A hull cleaning robot keeps its electrics in a sealed round tube inside a flooded body. Two fixed half-cradles hold the tube from below; design the upper half that closes each one.
- Tube: 180 mm outside, axis horizontal. All heights are from this axis.
- Cradle: 10 mm thick, its flat top faces 1 mm below the axis, with two M5 threads 206 mm apart, 13 mm deep, in the middle of its thickness.
- The tube must not turn or slide.
- Under water the tube floats up with at most 130 N, shared by two yokes.
- The deck's underside is 104 mm above the axis.
- It must come off from above with a hex key.
- Sea water; 20 a year.

The load is small, 65 N a yoke, so grip and access decide the shape. I laser-cut it from 10 mm 5052 plate, as thick as the cradle, and anodise it. No bending or tooling is needed for 20 a year.

The inside is a 90 mm radius, like the tube. The band round it is 8 mm deep, so its top is at 98 and stays 6 mm under the deck. The flat ends stop 1 mm above the axis. With the cradle's 1 mm that leaves a 2 mm gap, so the screws pinch the tube and never just close metal on metal.

Each end has a lug 12 mm high with a 5.5 mm hole drilled through the plate's edge. An M5 x 25 screw then reaches 11 mm into the cradle. At 103 mm from the middle, its 8.5 mm head clears the band and a key comes straight down.

The model, in build123d:

```python
"""Yoke, drawn lying flat: the tube's axis is Z, and heights from it run along Y."""

from build123d import *

CLEAR = {3: 3.4, 4: 4.5, 5: 5.5, 6: 6.6, 8: 9.0, 10: 11.0, 12: 13.0}  # ISO 273 medium, but fine for M12
DRY_D = 180
CRADLE_T, CRADLE_R, CRADLE_GAP, YOKE_R, YOKE_LUG, YOKE_BOLTS = 10, 110, 2, 98, 12, 206
TOP = (Align.CENTER, Align.CENTER, Align.MAX)


def bored(diameter, depth):
    Cylinder(diameter / 2, depth, align=TOP, mode=Mode.SUBTRACT)


def yoke_outline():
    with BuildSketch() as outline:
        Circle(YOKE_R)
        Rectangle(2 * CRADLE_R, CRADLE_GAP + 2 * YOKE_LUG)
        Circle(DRY_D / 2, mode=Mode.SUBTRACT)
        with Locations((0, CRADLE_GAP / 2)):
            Rectangle(3 * CRADLE_R, 2 * CRADLE_R, align=(Align.CENTER, Align.MAX), mode=Mode.SUBTRACT)
    return outline.sketch


with BuildPart() as yoke:
    extrude(yoke_outline(), CRADLE_T)
    with Locations(*[Plane((s * YOKE_BOLTS / 2, CRADLE_GAP / 2 + YOKE_LUG, CRADLE_T / 2), z_dir=(0, 1, 0)) for s in (1, -1)]):
        bored(CLEAR[5], YOKE_LUG)

result = yoke.part
```
